A knee linkage drives the carriage of a vacuum gate valve and locks it shut, and this is the link between knee and carriage, 50 a year. At the knee it turns on a 12 mm pin between two upper links 14.3 mm apart, and 305 mm away it turns on another 12 mm pin in front of the carriage plate, whose face is 7.15 mm from the link's middle plane. The knee must stop 2° past straight against an 11.95 mm pin that crosses the upper links 42 mm from the knee, towards their fixed pivot; shut, the link is pressed endways with 3.8 kN and bears on that pin with about 580 N, in a vacuum baked at 150 °C.

The valve stays shut without air only if this link stops the knee at the right angle. I therefore build the stop into it, as a lug that reaches 47 mm back past the knee and lands on the pin. Its landing face lies 42 × sin 2° + 5.98 = 7.44 mm from the line through the eyes, which sets the 2°.

The link is laser cut from 304 plate and ground to 12.3 mm, leaving 1 mm at each side for a bronze washer. Both eyes are reamed to 14 mm for greased bronze bushes.

At the carriage end it is 38 mm wide. Beside the eye that leaves (38 − 14) × 12.3 = 295 mm², so 3.8 kN gives only 13 MPa.

Towards the knee one edge rises from 19 to 39 mm above the eye line. This gives the lug a deep root above the stop pin, and a 12 mm radius eases the corner below it.

The part in build123d (millimetres):

```python
"""Lower link. The knee is at the origin; the lug behind it lands on the stop pin."""

from math import radians, sin
from build123d import *

PIN = 12
PIN_PLAY = 0.05
BUSH_WALL = 1
LINK_T = 12.3
EYE = PIN + 2 * BUSH_WALL
LOWER_L = 305
PAST_CENTRE = 2
STOP_ARM = 42
LOWER_R = 19
LUG_L, LUG_TIP, LUG_BACK = 47, 16, 39

land = STOP_ARM * sin(radians(PAST_CENTRE)) + (PIN - PIN_PLAY) / 2
end = LOWER_L + LOWER_R
with BuildPart() as p:
    with BuildSketch() as s:
        Polygon((-LOWER_R, -LOWER_R), (end, -LOWER_R), (end, LOWER_R), (-LOWER_R, LUG_BACK),
                (-LUG_L, LUG_TIP), (-LUG_L, land), (-LOWER_R, land), align=None)
        corners = s.vertices().sort_by(Axis.X)
        fillet(corners[2:], 12)
        fillet(s.vertices().sort_by(Axis.X)[:2], 2)
    extrude(amount=LINK_T / 2, both=True)
    with Locations((0, 0), (LOWER_L, 0)):
        Hole(EYE / 2)

result = p.part
```
